Three cables, 7, 6 and 6 mm thick, enter the back of a robot's elbow on the axis of its forearm, and a lid must close the belt chamber there and hold their gland. The housing offers an 84 mm round opening in a flat face 120 mm across, with four M4 threads on a 102 circle at 45 degrees; the gland, on the same centre, has an M32 x 1.5 thread 12 mm long, a 5 mm lock nut and 36 mm flats, and splits so that the cables' plugs, up to 11 x 18 mm, can be threaded through its hole first. The lid faces weld spatter and dust, carries only the pull of the cables, and is needed 300 times a year.

The lid is a flat disc with five round holes, so it is laser-cut from mild steel, tumbled and painted. Steel stands up to spatter, and no tool has to be paid for.

Its 116 mm diameter covers the opening by 16 mm all round and stays inside the 120 mm face. Four 4.5 mm holes match the threads.

The middle hole is 32.5 mm, which clears the gland's thread. With the gland taken apart, it also passes an 11 x 18 plug, whose diagonal is 21 mm, so finished cables go in without being cut. The sheet is 4 thick: with the 5 mm nut that uses 9 of the gland's 12 mm of thread.

The model, in build123d:

```python
"""Elbow lid."""

import math
from collections import namedtuple
from build123d import *

Holes = namedtuple("Holes", "plane spots d depth kind", defaults=["drill"])  # kind: drill, flat, ream, slot, tap or tap through
PITCH = {3: 0.5, 4: 0.7, 5: 0.8, 6: 1, 8: 1.25, 10: 1.5, 12: 1.75, 16: 2, 32: 1.5}
PLUGS = {10: (1, 8, 14, 5), 16: (1.5, 12, 21, 8)}  # DIN 908: fine pitch, length, collar, key
CLEAR = {3: 3.4, 4: 4.5, 5: 5.5, 6: 6.6, 8: 9, 10: 11}
DOWEL_FLOAT, DOWEL_PLAY = 0.6, 0.02  # extra length and width of a dowel's slot; this lid has none


def facing(way, at=(0, 0, 0)):
    """The plane through a point that looks along one of the six directions."""
    normal = [(axis == way[1]) * (1 if way[0] == "+" else -1) for axis in "XYZ"]
    return Plane(at, x_dir=(0, 1, 0) if way[1] == "X" else (1, 0, 0), z_dir=normal)


def polar(radius, angle):
    return radius * math.cos(math.radians(angle)), radius * math.sin(math.radians(angle))


def circle_of(pcd, count, start=0):
    return [polar(pcd / 2, start + k * 360 / count) for k in range(count)]


ELBOW_RISE = 145
SEAM_Y = -130  # the front end of the elbow housing, from the elbow's axis
FITTING_THREAD = (32, 12)
CONE = facing("+Y", (0, 0, ELBOW_RISE))
CONE_LINE = [(81, SEAM_Y), (80, -95), (77, -30), (73, 30), (68, 76)]  # radius, y
ELBOW_BACK = CONE.offset(CONE_LINE[-1][1])
ELBOW_LID_D = 116
ELBOW_LID_T = 4
ELBOW_LID_TAPS = Holes(ELBOW_BACK, circle_of(102, 4, 45), 4, 8, "tap")


def turn(plane, outline, mode=Mode.ADD):
    """Revolves (radius, height) points about the plane's normal; a third number rounds that corner."""
    with BuildSketch(Plane(plane.origin, x_dir=plane.x_dir, z_dir=-plane.y_dir)) as half:
        Polygon(*[p[:2] for p in outline], align=None)
        for r, z, radius in [p for p in outline if len(p) == 3]:
            fillet(half.vertices().sort_by_distance((r, z, 0))[0], radius)
    revolve(half.sketch, Axis(plane.origin, plane.z_dir), mode=mode)


def rod(plane, d, low, high, spots=((0, 0),), mode=Mode.ADD):
    """Cylinders between two heights over the plane."""
    with Locations(plane.offset((low + high) / 2)):
        with Locations(*spots):
            Cylinder(d / 2, abs(high - low), mode=mode)


def tap_drill(holes):
    """Diameter and depth of the hole under a thread."""
    pitch = PLUGS[holes.d][0] if holes.d in PLUGS and holes.kind == "tap through" else PITCH[holes.d]
    return holes.d - pitch, holes.depth + 2 * pitch


def dowel_slot(holes):
    with BuildSketch(holes.plane) as slot:
        with Locations(*holes.spots):
            SlotCenterToCenter(DOWEL_FLOAT, holes.d + DOWEL_PLAY)
    extrude(slot.sketch, -holes.depth, mode=Mode.SUBTRACT)


def drill(*patterns):
    for holes in patterns:
        if holes.kind == "slot":
            dowel_slot(holes)
        else:
            rod(holes.plane, holes.d, -holes.depth, 0, holes.spots, Mode.SUBTRACT)
        if holes.kind == "tap":
            core, depth = tap_drill(holes)
            rod(holes.plane, core, -depth, 0, holes.spots, Mode.SUBTRACT)


def clearance(taps, plane, depth):
    """The holes through which the screws for these threads pass."""
    return Holes(plane, taps.spots, CLEAR[taps.d], depth)


def ring(inner, outer, low, high, mode=Mode.ADD):
    turn(Plane.XY, [(inner, low), (outer, low), (outer, high), (inner, high)], mode)


with BuildPart() as lid:
    ring(FITTING_THREAD[0] / 2 + 0.25, ELBOW_LID_D / 2, 0, ELBOW_LID_T)
    drill(clearance(ELBOW_LID_TAPS, Plane.XY.offset(ELBOW_LID_T), ELBOW_LID_T))

result = lid.part
```
